- Holds a water-based sample in a 25-degree centrifuge rotor at 50,000 x g. 100,000 a year, on cheap tooling.
- Heights run from the tube's lowest outside point.
- Rotor cavity: 16.3 mm bore, matching round floor, 65 mm deep; no support above.
- Screw cap: open end at 70.5; thread 13 x 2.12 mm, single start, right hand, 0.72 mm deep, 70.8 to 76.5; flat roof at 78.5 stops the rim; recess for the lip 11.8 mm across.
- The cap's tapered plug measures 9.35 mm at the roof and 9.14 mm at 77.2. It must press 0.15 and 0.20 mm there, on diameter.
- Loads: 20 MPa of liquid at the bottom; 382 N sideways from the cap at about 76.5.
- Holds 9 mL; admits a 7.5 mm pipette; weighs under 5 g; contents visible.
- Autoclave at 121 °C, ethanol, dilute bleach.

The cavity has to carry the pressure: alone, a 1.1 mm wall would see 20 × 6.9 / 1.1 = 125 MPa. So the barrel is a thin skin, 16 mm across and straight to 65.1 mm.

Natural polypropylene bears the autoclave and shows the pellet. No solid core as wide as the barrel could leave through the neck, so the piece is blown from a parison, which needs no preform mould. The pinch weld gets a 1.5 mm pole.

The neck is 11.4 mm outside, 0.2 mm clear of the cap's recess on each side. Its 8.3 mm bore passes the pipette and leaves 1.55 mm of wall. The inner shoulder sits 1.1 mm lower than the outer, which thickens the wall toward the neck, where the cap's side load bends it. A spin test must prove that place.

The blow pin sizes the mouth: 9.2 mm, tapering 1 in 5, which gives the plug its 0.15 and 0.20 mm of press.

The part in CadQuery (millimetres):

```python
"""Tube."""

import cadquery as cq
import math

LENGTH = 81
THREAD_D = 13
THREAD_L = 5.4
RUN_OUT = 0.5
BARREL_D = 16
SHOULDER_Z = 65.1
SHOULDER_R = 4.5
NECK_D = 11.4
NECK_BLEND = 2
WALL = 1.1
SHOULDER_DROP = 1.1  # the inner shoulder lies lower, which thickens the wall that carries the cap
FLOOR = 1.5
BORE_D = 8.3
MOUTH_D = 9.2
MOUTH_R = 0.15
TAPER = 1 / 5
MOUTH_L = (MOUTH_D - BORE_D) / TAPER
CAP_H = 10.5
ROOF = 2.5
THREAD_START = 0.3
CAP_Z = LENGTH - CAP_H
TUBE_H = LENGTH - ROOF
THREAD_Z = CAP_Z + THREAD_START


def flask(barrel, neck, bottom_z, shoulder_z, blend):
    """Round bottom, barrel, shoulder and neck, as the outside and the inside both have them."""
    equator = (barrel, bottom_z + barrel)
    # The blend touches the shoulder arc and the neck
    shoulder_x = barrel - SHOULDER_R
    dx = neck + blend - shoulder_x
    dz = math.sqrt((SHOULDER_R + blend) ** 2 - dx**2)
    share = SHOULDER_R / (SHOULDER_R + blend)
    blend_start = (shoulder_x + share * dx, shoulder_z + share * dz)
    blend_end = (neck, shoulder_z + dz)
    return (
        cq.Workplane("XZ")
        .moveTo(0, bottom_z)
        .radiusArc(equator, -barrel)
        .lineTo(barrel, shoulder_z)
        .radiusArc(blend_start, -SHOULDER_R)
        .radiusArc(blend_end, blend)
        .lineTo(neck, TUBE_H)
        .lineTo(0, TUBE_H)
        .close()
        .revolve(360, (0, 0, 0), (0, 1, 0))
    )


bore, neck, crest = BORE_D / 2, NECK_D / 2, THREAD_D / 2
outside = flask(BARREL_D / 2, neck, 0, SHOULDER_Z, NECK_BLEND)
inside = flask(BARREL_D / 2 - WALL, bore, FLOOR, SHOULDER_Z - SHOULDER_DROP, NECK_BLEND + neck - bore)

# Thread, below a plain lip
thread = (
    cq.Workplane("XZ")
    .polyline([
        (neck, THREAD_Z - RUN_OUT),
        (crest, THREAD_Z),
        (crest, THREAD_Z + THREAD_L),
        (neck, THREAD_Z + THREAD_L + RUN_OUT),
    ])
    .close()
    .revolve(360, (0, 0, 0), (0, 1, 0))
)

# Mouth
mouth = cq.Workplane(obj=cq.Solid.makeCone(bore, MOUTH_D / 2, MOUTH_L, cq.Vector(0, 0, TUBE_H - MOUTH_L)))

tube = outside.union(thread).cut(inside).cut(mouth)
result = tube.faces(">Z").edges(cq.selectors.RadiusNthSelector(0)).fillet(MOUTH_R)
```
